At the foot of a drilling machine's quill, this part holds the depth rod and ends the quill's upward travel; 300 are needed a year. The quill is 84.96 mm in diameter and has, measured up from its lower end, a groove 10.2 mm wide and 1.5 mm deep centred at 25 mm and a grease hole at 34 mm, 60 degrees round from the rod on the operator's left; the M12 rod stands upright 78 mm in front of the quill's axis, and with the quill up, a rubber ring 4 mm thick and 83 to 98 mm in diameter must be pressed against the head's face, 54 mm above the quill's end. When the rod's nuts meet the head, the rod pulls upward with as much as the feed can give, 5 kN, and chips and cutting oil fall on everything here.

The rod pulls well off the axis, so the lug that holds it decides the material. The lug is 12 mm thick and about 37 mm wide where it leaves the ring, 29 mm from the rod: 5,000 x 29 / (37 x 12² / 6) = 163 MPa. Grey iron would have little in reserve, so the collar is sand-cast in ductile iron and then machined.

The ring is 98 mm across, as wide as the rubber it carries, and 54 - 4 = 50 mm high. That height also spreads the tipping moment of 5 kN x 78 mm = 390 N m along the quill.

Friction alone should not hold 5 kN. Two M10 set screws pass through the 6.5 mm wall at mid-height and stand in the quill's groove, so each takes about 2.5 kN against its side. The lug is tapped M12 for the rod. An M6 hole over the quill's grease hole takes a nipple.

The model, in OpenSCAD:

```openscad
// Depth collar.

$fn = 192;

EDGE = 0.4;  // broken edges of turned pieces
QUILL_D = 85;
QUILL_Z = [851, 1130];
COLLAR_D = 98;
COLLAR_HEIGHT = 50;
COLLAR_LUG = 12;
COLLAR_SCREW_ANGLES = [-47, -10];
NOSE_GREASE = [120, 885];  // angle, height
DEPTH_X = -78;
GREASE_NIPPLE_D = 6;  // thread, major diameter
LUG_R = 9;  // corners of the lug and its run into the ring
eps = 0.1;

module bore(diameter, start, end) {
    translate([0, 0, start - eps])
        cylinder(d = diameter, h = end - start + 2 * eps);
}

// A bore from the axis outwards.
module radial_bore(diameter, length, angle, z) {
    translate([0, 0, z])
        rotate([0, 90, angle])
            cylinder(d = diameter, h = length);
}

module collar_plan() {
    offset(r = -LUG_R) offset(delta = LUG_R)
        union() {
            circle(d = COLLAR_D);
            offset(r = LUG_R) offset(delta = -LUG_R)
                polygon([[0, -26], [0, 26], [DEPTH_X - 12, 12], [DEPTH_X - 12, -12]]);
        }
}

// A ring with the lug of the depth rod; the casting is parted at the top.
module collar_outside() {
    translate([0, 0, COLLAR_HEIGHT - COLLAR_LUG])
        linear_extrude(COLLAR_LUG)
            collar_plan();
    rotate_extrude()
        polygon([
            [0, 0],
            [COLLAR_D / 2 - EDGE, 0],
            [COLLAR_D / 2, EDGE],
            [COLLAR_D / 2, COLLAR_HEIGHT - 1],
            [0, COLLAR_HEIGHT - 1]
        ]);
}

module collar() {
    difference() {
        collar_outside();
        bore(QUILL_D, 0, COLLAR_HEIGHT);
        translate([DEPTH_X, 0, 0])
            bore(12, 0, COLLAR_HEIGHT);
        for (a = COLLAR_SCREW_ANGLES)
            radial_bore(10, COLLAR_D, a, COLLAR_HEIGHT / 2);
        radial_bore(GREASE_NIPPLE_D, COLLAR_D / 2 + 1, NOSE_GREASE[0], NOSE_GREASE[1] - QUILL_Z[0]);
    }
}

collar();
```
